The top of a shallow ventilation box is a 0.91 mm stainless sheet, 565 mm wide between its side walls, and air at up to 400 Pa inside makes it bulge and drum. Four stiffeners a box, 8,000 a year, run across its underside, and the most loaded one supports a strip of about 370 mm of its length. From a stiffener's centre line there are 28 mm free to each side and 80 mm below the sheet; it is put in through the box's open end, stays out of sight in indoor air, and should be cheap.

The pressure on one strip is 400 Pa x 0.37 m x 0.565 m = 84 N. The sheet alone has a second moment of only 23 mm⁴ over that width.

A hat section folded from 0.91 mm galvanised steel, 11 mm high, has about 1,400 mm⁴, sixty times as much. It sags some 0.7 mm under the load. Galvanised sheet is enough because nobody sees the piece, and laser and press brake need no tool of its own.

The rib is 556 mm long, which leaves 4.6 mm at each wall for sliding it in past the box's bends. Its 54 mm width gives a flange on both sides of the crown. Each flange has five rivet holes 134.5 mm apart, the last 9 mm from the ends, so the sheet is held on two lines 41 mm apart.

The part in build123d (millimetres):

```python
"""Top rib."""

from build123d import *

SHEET, BEND_R = 0.91, 1
HEAVY = 1.52
RIVET_HOLE = 3.4
RIB_ROWS = 41
RIB_RIVETS_X = [134.5 * k for k in range(-2, 3)]
RIB_L, RIB_W, RIB_CROWN, RIB_H = 556, 54, 24, 11


def band(points, t, radius):
    """The section of a sheet whose middle follows the points."""
    with BuildSketch() as section:
        with BuildLine():
            FilletPolyline(*points, radius=radius)
        trace(line_width=t)
    return section.sketch


def folded(plane, points, length, t=SHEET, r=BEND_R):
    """A strip folded along the points, half its length to each side of the plane."""
    with BuildPart() as strip:
        with BuildSketch(plane):
            add(band(points, t, r + t / 2))
        extrude(amount=length / 2, both=True)
    return strip.part


def both_sides(*points):
    return [(-u, v) for u, v in reversed(points)] + list(points)


def pierce(places, d):
    """Holes through the sheets that lie at these places."""
    with Locations(*places):
        Cylinder(d / 2, 4 * HEAVY, mode=Mode.SUBTRACT)


flange, crown = -SHEET / 2, SHEET / 2 - RIB_H
with BuildPart() as rib:
    add(folded(Plane.YZ, both_sides((RIB_CROWN / 2, crown), (RIB_CROWN / 2, flange), (RIB_W / 2, flange)), RIB_L))
    pierce([(x, side * RIB_ROWS / 2) for x in RIB_RIVETS_X for side in (-1, 1)], RIVET_HOLE)

result = rib.part
```
